At the front of a flameproof camera tube, 80 mm in bore and 92 mm outside, a ring must hold the window and let a wiper's drive through; 60 are needed a year. Measured outward from the tube's front face, the stepped glass is 52 mm in diameter from -6 to 2 mm and 46 mm from there to 6 mm, and must end flush for the wiper; the camera's front stops at -12 mm, with a 42 mm lens reaching 4 mm further. The wiper's motor, 10 mm in diameter, stands behind the ring 33 mm above the centre and needs a 6 mm bush with at least 14 mm of hole; the inside is proof-tested at 10 bar, and the outside sees water and coal dust.

Pressure pushes the glass outward, so it goes in from behind against a lip. The bore is 52.2 mm up to the step and 46.2 mm in front of it. At 1 MPa the glass presses with 2.1 kN on about 450 mm², under 5 MPa. The cement runs along both diameters and the step, over 14 mm of path.

I turn the ring from 304, for welding to a stainless tube. A spigot of 79.9 x 12 mm centres it, and its end is the camera's stop. The 6 mm flange finishes level with the glass.

Together they give 18 mm of depth at the wiper. A milled pocket, 10.1 mm wide and 4 deep, centres the motor and leaves the 14 mm of hole. That hole is first drilled to 5.8 mm for the welding jig's pin, which keeps the motor above the camera, and is reamed to 6 after welding has done its distorting.

The model, in build123d:

```python
"""Camera bezel."""

from build123d import *

BARREL_D = 92
BARREL_BORE = 80
WINDOW_D = 46
WIPER_AT = 33
UP = (0, 0, 1)
DOWN = (0, 0, -1)


def outline(points):
    """A face through corners (x, y) or (x, y, radius)."""
    if sum(a[0] * b[1] - a[1] * b[0] for a, b in zip(points, [*points[1:], points[0]])) < 0:
        points = points[::-1]
    face = Face(Wire.make_polygon([p[:2] for p in points]))
    for x, y, radius in (p for p in points if len(p) > 2):
        face = face.fillet_2d(radius, [face.vertices().sort_by_distance((x, y, 0))[0]])
    return face


def lathe_face(steps):
    """The half section of a turned piece, from corners (diameter, z) or (diameter, z, chamfer); a negative chamfer is a radius."""
    spots, points = [Vector(s[0] / 2, s[1]) for s in steps], []
    for k, (step, here) in enumerate(zip(steps, spots)):
        size = step[2] if len(step) > 2 else 0
        if size > 0:
            points += [tuple(here + (other - here).normalized() * size)[:2] for other in (spots[k - 1], spots[(k + 1) % len(spots)])]
        else:
            points.append((here.X, here.Y, -size) if size else (here.X, here.Y))
    return Plane.XZ * outline(points)


def discs(points, diameter):
    return [Pos(*p) * Face(Wire.make_circle(diameter / 2)) for p in points]


def rod(origin, way, diameter, length, mode=Mode.ADD):
    extrude(Plane(origin, z_dir=way) * discs([(0, 0)], diameter)[0], length, mode=mode)


def drilled(at, along, diameter, depth, **more):
    """A drilled hole; depth is that of the full diameter."""
    return dict(at=list(at), along=list(along), d=diameter, depth=depth, **more)


def drill(holes):
    cuts = []
    for h in holes:
        d, depth, mouth = h.get("ream", h["d"]), h["depth"], h.get("countersink")
        if h.get("blind"):
            bottom = [(h["tap"], 0), (h["tap"], h["tap_depth"]), (d, h["tap_depth"])] if "tap" in h else [(d, 0)]
            steps = [(0, 0), *bottom, (d, depth), (0, depth + 0.3 * d)]
        elif mouth:
            steps = [(0, 0), (mouth, 0), (d, (mouth - d) / 2), (d, depth), (0, depth)]
        else:
            steps = [(0, 0), (h.get("tap", d), 0), (h.get("tap", d), depth), (0, depth)]
        cuts.append(Plane(h["at"], z_dir=h["along"]) * Solid.revolve(lathe_face(steps), 360, Axis.Z))
    add(cuts, mode=Mode.SUBTRACT)


THREAD_L = 12
BEZEL_T, PANE_D = 6, 52
BEZEL_SPIGOT = [(PANE_D + 0.2, -THREAD_L, 0.5), (BARREL_BORE - 0.1, -THREAD_L, 1), (BARREL_BORE - 0.1, 0)]  # its end is the camera's stop
WIPER_POCKET = (10.1, 4)
WIPER_BUSH_D = 6
BEZEL_HOLES = [drilled((0, WIPER_AT, BEZEL_T), DOWN, WIPER_BUSH_D - 0.2, THREAD_L + BEZEL_T, ream=WIPER_BUSH_D)]

with BuildPart() as bezel:
    revolve(lathe_face([*BEZEL_SPIGOT, (BARREL_D, 0, 0.5), (BARREL_D, BEZEL_T, 1), (WINDOW_D + 0.2, BEZEL_T, 0.3),
                        (WINDOW_D + 0.2, 2), (PANE_D + 0.2, 2)]), Axis.Z)
    rod((0, WIPER_AT, -THREAD_L), UP, *WIPER_POCKET, Mode.SUBTRACT)
    drill(BEZEL_HOLES)

result = bezel.part
```
